Sprung rollers press the blade beam of our plate shear back against its guides. This part guides one roller's plunger. Measure from the back of the front panel, which can be tapped, and from the plunger's axis, square to it. Disc springs, 80 mm across and 26 mm high as fitted, stand on the panel and push the plunger with 9.3 kN. The plunger is 81.9 mm in diameter. Across it, 72 mm from the panel, lies the roller's pin, 25 mm thick and 100 mm long. It moves up to 4 mm toward the panel and must stay horizontal, or the roller runs askew. The beam's track passes at 103 mm. A side plate stands 65 mm to one side, with an 8 mm weld in its corner with the panel. Keep within 75 mm below the axis. We build 60 machines, so 120 pieces.

The housing only has to guide, so its 82 mm bore goes right through and the springs push on the panel itself. That bore leaves 1 mm around the discs and guides the plunger over the 56 mm above them. It is milled from a C45 block, 108 x 140 x 82 mm. A slot 25.2 mm wide crosses the rear face and keeps the 25 mm pin level. It is 28 mm deep, so its floor lies 54 mm from the panel; with the plunger pushed in by 4 mm, the pin still has 1.5 mm beneath it. The width of 108 mm covers the pin's ends and stands 11 mm off the side plate, 3 mm clear of the weld. Only 13 mm of wall remains on either side of the bore, too little for screws, so four M10 sit above and below it, 110 mm apart in height, with sunk heads.

CAD program (FreeCAD, mm):

```python
"""Plunger housing. It stands on the front panel's back; its slots keep the roller's pin level."""

import FreeCAD as App
import Part
from FreeCAD import Vector

Z = Vector(0, 0, 1)
SIDES = (-1, 1)  # left, right


def corners(a, b, centre=(0, 0)):
    """The four places at plus and minus a and b from a centre."""
    return [(centre[0] + i * a, centre[1] + j * b) for i in SIDES for j in SIDES]


PRESS_PIN_D = 25
PRESS_BORE = 82
PRESS_BLOCK = (108, 140, 82)
PRESS_SCREWS = corners(38, 55)
PRESS_SLOT = (PRESS_PIN_D + 0.2, 28, 5)
PRESS_SUNK = 11
CLEAR = {3: 3.4, 4: 4.5, 5: 5.5, 6: 6.6, 8: 9, 10: 11, 12: 13.5, 16: 17.5, 20: 22}
CAP_HEAD = {3: 5.5, 4: 7, 5: 8.5, 6: 10, 8: 13, 10: 16, 12: 18, 16: 24, 20: 30}


def drill(shape, places, way, diameter, depth):
    return shape.cut([Part.makeCylinder(diameter / 2, depth, at, way) for at in places])


def counterbore(shape, places, way, size, depth, sunk):
    shape = drill(shape, places, way, CLEAR[size], depth)
    return drill(shape, places, way, CAP_HEAD[size] + (1 if size < 10 else 2), sunk)


def on_plane(z, places):
    return [Vector(x, y, z) for x, y in places]


length, breadth, height = PRESS_BLOCK
width, depth, corner = PRESS_SLOT

housing = Part.makeBox(length, breadth, height, Vector(-length / 2, -breadth / 2, 0))
housing = drill(housing, [Vector(0, 0, 0)], Z, PRESS_BORE, height)

# The slot runs along x, with its two lower corners rounded
slot = Part.makeBox(length, width, depth, Vector(-length / 2, -width / 2, height - depth))
lower = [
    e for e in slot.Edges
    if abs(e.CenterOfMass.x) < 1e-6 and abs(e.CenterOfMass.z - (height - depth)) < 1e-6
]
housing = housing.cut(slot.makeFillet(corner, lower))

housing = counterbore(housing, on_plane(height, PRESS_SCREWS), -Z, 10, height, PRESS_SUNK)

result = housing.removeSplitter()
Part.show(result)
```
